- Brings the station's filtered water, 3 l/min at 3 bar, to the packing round a turbine shaft.
- Radii are from the shaft's axis. Stations run along the shaft from the spiral case's middle. Both ends lie level with the axis and point straight out from it.
- Inner end: a cutting-ring fitting for 16 mm tube at station 165. The tube bottoms at radius 114.5, and the fitting's mouth is at 130.5.
- Outer end: the station's line joins a 16 mm tube at radius 320.
- In the way: a closed ring on the turbine's cover, from radius 292 outward and up to station 275. Guide-vane levers swing outside radius 210, with bolt heads up to station 351. A bearing pedestal starts at 420.
- The gland, radius 102, must stay free for spanners.
- Damp house, up to 40 °C. 30 a year.

The water must get from the packing to a point outside a closed ring and a set of swinging levers, so the pipe climbs over them. It leaves the fitting, turns along the shaft at radius 190, and turns outward again at station 360. The long leg then has 80 mm to the gland and 12 mm to the levers. The outer leg's underside is at station 352, just past the highest bolt heads.

It is one bent tube of stainless steel 316, 16 × 2 mm, with no joint between its ends. Both bends have a 32 mm radius. The first leaves 27.5 mm of straight tube outside the fitting.

The straight end sets the long leg's radius. A cutting-ring fitting for 16 mm tube needs about 43 mm of it, twice the length of its nut, so that nut and ring can be slid back and tightened. At radius 175 the end would be only 28.5 mm long; at 190 it is 190 − 32 − 114.5 = 43.5 mm. The levers' bolt heads stand farther out, at radius 280. To leave its fitting the pipe must draw back 16 mm, more than the 12 mm to the levers' circle. It can, because it lies between two levers, which stay over 20 mm to either side of it there.

The 12 mm bore passes 50 cm³/s at 0.44 m/s. Pressure hardly loads the wall: 0.3 MPa × 6 / 2 = 0.9 MPa. The bore lies behind the station's filter, so rust flakes from a tube of S235 would go straight into the packing and wear the shaft there. Hence the stainless steel, which needs no paint in the damp house either. It costs more, but the pipe is short. The fitting's designer is asked for a nut and cutting ring meant for stainless tube.

The part in build123d (millimetres):

```python
"""Flush pipe."""

from build123d import *

SEAL_RING_T = 1.5
SLEEVE_X = 360
PACKING = 12
PACKING_Z = 135
BOX_R = 105
FLUSH_R = 190  # of the long leg: leaves a straight end for the fitting's nut and ring
LEAK_D = 16
LANTERN_Z = PACKING_Z + 2.5 * PACKING
FLUSH_END = 320  # here the plant's filtered sealing water comes in, 3 l/min at 3 bar
CUT = Mode.SUBTRACT


def pipe(points, d, wall, radius):
    with BuildPart() as part:
        with BuildLine() as path:
            FilletPolyline(*points, radius=radius)
        with BuildSketch(Plane(points[0], z_dir=Vector(points[1]) - Vector(points[0]))):
            Circle(d / 2)
            Circle(d / 2 - wall, mode=CUT)
        sweep(path=path.wire())
    return part.part


# stainless steel 316: rust from the bore would go into the packing
FLUSH_RUN = dict(points=[(BOX_R + 8 + SEAL_RING_T, 0, LANTERN_Z), (FLUSH_R, 0, LANTERN_Z), (FLUSH_R, 0, SLEEVE_X), (FLUSH_END, 0, SLEEVE_X)], d=LEAK_D, wall=2, radius=32)

result = pipe(**FLUSH_RUN)
```
